Sawn strut cuts hands, so each end of a galvanised rail needs a cover that pushes in by hand, comes off with a screwdriver and resists a 15 N pull at 0 to 60 °C. Measured from the section's axis, the rail is 41.3 ± 0.4 mm square outside, plus 0.065 mm of zinc on each face; inside, its back and side walls lie at 18.15 mm with 2 mm bend radii, and the walls come in to 17.9 mm over their middle 16 mm; two lips, 11.1 to 13.6 mm either side, end 13.65 mm from the axis on the open side. Fittings seat on the outside up to the end, a 35 mm wide channel nut may start 10 mm in, and an M12 nut and washer may hang 13.3 mm below the back's inner face, from 1 mm in; we need 400,000 a year, easy to see.

Since the rail varies by 0.4 mm either way, the cap grips with springs, not a solid plug. It is injection moulded in orange polypropylene, stiff enough for thin legs to grip when new and cool, but not to hold by friction at 60 °C.

The 41.5 mm plate covers the cut edge and lies level with the zinc, so fittings seat on steel. On the widest rails up to about 0.3 mm of edge shows, on the open side.

Two legs about 35 mm wide taper from 1.8 to 0.9 mm. Their beads reach 0.5 mm into the side walls' line. Against a plain wall they would press with about 40 N each, so friction of 0.2 would give 16 N when new, but perhaps only 7 N on a wide, flared rail. At 60 °C polypropylene keeps under half its stiffness, so an average rail would give about 7 N too, and less as the legs relax. Friction alone therefore misses the 15 N by 8 N or more. So the rail's designer is asked for a slot in each side wall, at both ends, for the bead to click into: 16 mm wide across the middle and from 6.5 to 10 mm in, clear once galvanised, within 0.5 mm of its place along the rail and with corners no rounder than 0.5 mm. The legs rest almost unbent in the slots, and the slot's edge must push them aside before the cap comes out. On a wide, flared rail at 60 °C that takes about 8 N per leg, which the bead's 38 degree rear slope and friction turn into 2 x 8 x 1.18 = 19 N of pull. The 15 N is thus met, but only on rails with these slots; the present rail has none, and on it the cap misses the 15 N. Toothed tabs on the lips push the legs' ends against the back. All stop at 10 mm, where the channel nut starts.

Three ribs stiffen the plate below the M12 nut, with sloped ends that let the legs bend. The legs toe in 0.7 degrees so one slide frees beads and teeth.

CAD program (CadQuery, mm):

```python
"""End cap. The plate's inner face is z = 0, the legs point to +z, and +y is toward the channel's back."""

import math

import cadquery as cq

SIDE = 41.3
WALL = 2.5
BEND_R = 2
MOUTH = 22.2  # between the lips
LIP = 7  # from the shoulder to the edge that the nut bears on
INSIDE = SIDE / 2 - WALL  # from the axis to the inner faces of back and walls
LIP_EDGE = SIDE / 2 - LIP  # from the axis down to the lips' edges
BAND_DEPTH = 0.25
BAND_INSIDE = INSIDE - BAND_DEPTH  # from the axis to its inner face
CAP_SIDE = 41.5  # level with the zinc, so that back and shoulders seat on steel
CAP_R, CAP_T = 2, 2.5
FRONT_SIDE, FRONT_R = 36, 1  # the flat inside the bevel
BEVEL_H, BLEND_R = 1, 0.8
DRAFT = 1
STEM_L = 10  # clear of the nut of a fitting that is flush with the channel's end
STEM_T, STEM_TIP_T = 1.8, 0.9
STEM_GAP = 0.6  # from the root to the steel: room for zinc and the section's scatter
LAND, ROOT_R = 0.4, 0.4
LEG_X = BAND_INSIDE - STEM_GAP - STEM_T / 2  # from the axis to the middle of the root
HOOK_PLAY = 0.6  # one end seats in the back's bend, the other stands free in the lip's hook
LEG_LEAN, LEG_LEAD = 0.25, 0.5  # the tip lies further out, and its corners lead in
LEG_TOE = 0.7  # degrees inward at the open side, as draft
BEAD_W, BEAD_RAMP = 15, 2.2  # for a slot in the side wall, 16 wide and from 6.5 to 10 in
BEAD_GRIP = 0.5  # into the slot; about 40 N pushes each leg out of it
NOSE_PLAY = 0.4  # where the bead enters
RIBS, RIB_PITCH, RIB_Y = 3, 6, -2  # keep the plate flat, below the reach of an M12 nut
RIB_T, RIB_H, RIB_SLOPE = 1.4, 4.5, 55
TAB_W = 6
TAB_SPACING = MOUTH + 2 * WALL - TAB_W
TOOTH_GRIPS = (0, 0.2, 0.5)  # root to tip, rising as the tab bends away
TOOTH_PITCH, GULLET_R = 1.8, 0.25


def rounded_rect(width, height, radius):
    return cq.Sketch().rect(width, height).vertices().fillet(radius)


def side_leg():
    """Stands on z = 0 along the side wall at +x, and its bead is to click into a slot there."""
    across = cq.Workplane("XZ", origin=(LEG_X, 0, 0)).transformed(rotate=(0, -LEG_TOE, 0))
    steel = BAND_INSIDE - LEG_X
    crest, crest_z = steel + BEAD_GRIP, STEM_L - BEAD_RAMP - LAND
    # The channel's inside, with draft and a lead-in, cut down to the stem
    inside = (
        cq.Workplane("XY", origin=(0, HOOK_PLAY / 2, 0))
        .placeSketch(rounded_rect(2 * INSIDE, 2 * INSIDE - HOOK_PLAY, BEND_R))
        .extrude(STEM_L, taper=DRAFT)
        .faces(">Z").edges().chamfer(LEG_LEAD)
    )
    stem = (
        across.workplane(offset=-SIDE)
        .polyline([(-STEM_T / 2, 0), (STEM_T / 2, 0), (LEG_LEAN + STEM_TIP_T / 2, STEM_L),
                   (LEG_LEAN - STEM_TIP_T / 2, STEM_L)])
        .close()
        .extrude(2 * SIDE)
    )
    # Bead, with a lead-in from its nose
    bead = (
        across.workplane(offset=-BEAD_W / 2)
        .polyline([(LEG_LEAN, crest_z - BEAD_RAMP), (crest, crest_z), (crest, crest_z + LAND),
                   (steel - NOSE_PLAY, STEM_L), (LEG_LEAN, STEM_L)])
        .close()
        .extrude(BEAD_W)
    )
    return inside.intersect(stem).union(bead)


def lip_tab():
    """Stands on z = 0 with its saw teeth toward the lip's edge at y = 0; their ramps lead in."""
    rear = STEM_GAP + STEM_T
    gullets = [(STEM_GAP, STEM_L - n * TOOTH_PITCH) for n in range(len(TOOTH_GRIPS), 0, -1)]
    teeth = []
    for (y, z), grip in zip(gullets, TOOTH_GRIPS):
        teeth += [(y, z), (-grip, z), (-grip, z + LAND)]
    tip = [(STEM_GAP, STEM_L), (STEM_GAP + STEM_TIP_T, STEM_L)]
    saw = (
        cq.Workplane("YZ", origin=(-TAB_W, 0, 0))
        .polyline([(STEM_GAP, 0), *teeth, *tip, (rear, 0)])
        .close()
        .extrude(2 * TAB_W)
        .edges("|X")
        .edges(cq.selectors.BoxSelector((-1, STEM_GAP - 0.01, 0.01),
                                        (1, STEM_GAP + 0.01, STEM_L - 0.01)))
        .fillet(GULLET_R)
    )
    return cq.Workplane("XY").rect(TAB_W, 2 * rear).extrude(STEM_L, taper=DRAFT).intersect(saw)


def plate_rib():
    """Runs along x from leg to leg, and slopes down at its ends so that the legs bend freely."""
    top_x = LEG_X - RIB_H / math.tan(math.radians(RIB_SLOPE))
    slopes = (
        cq.Workplane("XZ", origin=(0, RIB_T, 0))
        .polyline([(-LEG_X, 0), (LEG_X, 0), (top_x, RIB_H), (-top_x, RIB_H)])
        .close()
        .extrude(2 * RIB_T)
    )
    return cq.Workplane("XY").rect(2 * LEG_X, RIB_T).extrude(RIB_H, taper=DRAFT).intersect(slopes)


leg, tab, rib = side_leg(), lip_tab(), plate_rib()

# Plate with a bevelled, blended rim
rim_z = BEVEL_H - CAP_T
rim_inset = (CAP_T - BEVEL_H) * math.tan(math.radians(DRAFT))
rim = rounded_rect(CAP_SIDE - 2 * rim_inset, CAP_SIDE - 2 * rim_inset, CAP_R - rim_inset)
front = rounded_rect(FRONT_SIDE, FRONT_SIDE, FRONT_R)
bevel = (
    cq.Workplane("XY")
    .placeSketch(rim.moved(cq.Location(cq.Vector(0, 0, rim_z))),
                 front.moved(cq.Location(cq.Vector(0, 0, -CAP_T))))
    .loft()
)
cap = (
    cq.Workplane("XY")
    .placeSketch(rounded_rect(CAP_SIDE, CAP_SIDE, CAP_R))
    .extrude(rim_z, taper=DRAFT)
    .union(bevel)
    .edges()
    .filter(lambda e: any(abs(e.Center().z - z) < 0.01 for z in (-CAP_T, rim_z)))
    .fillet(BLEND_R)
)

# Legs, and the ribs between them
cap = cap.union(leg).union(leg.mirror("YZ"))
for n in range(RIBS):
    cap = cap.union(rib.translate((0, RIB_Y + (n - (RIBS - 1) / 2) * RIB_PITCH, 0)))

# Tabs
for x in (-TAB_SPACING / 2, TAB_SPACING / 2):
    cap = cap.union(tab.translate((x, -LIP_EDGE, 0)))

# Blends at the roots, except where the legs' ends meet the steel
result = cap.edges(
    cq.selectors.BoxSelector((-INSIDE, BEND_R - INSIDE, -0.01), (INSIDE, INSIDE - BEND_R, 0.01))
).fillet(ROOT_R)
```
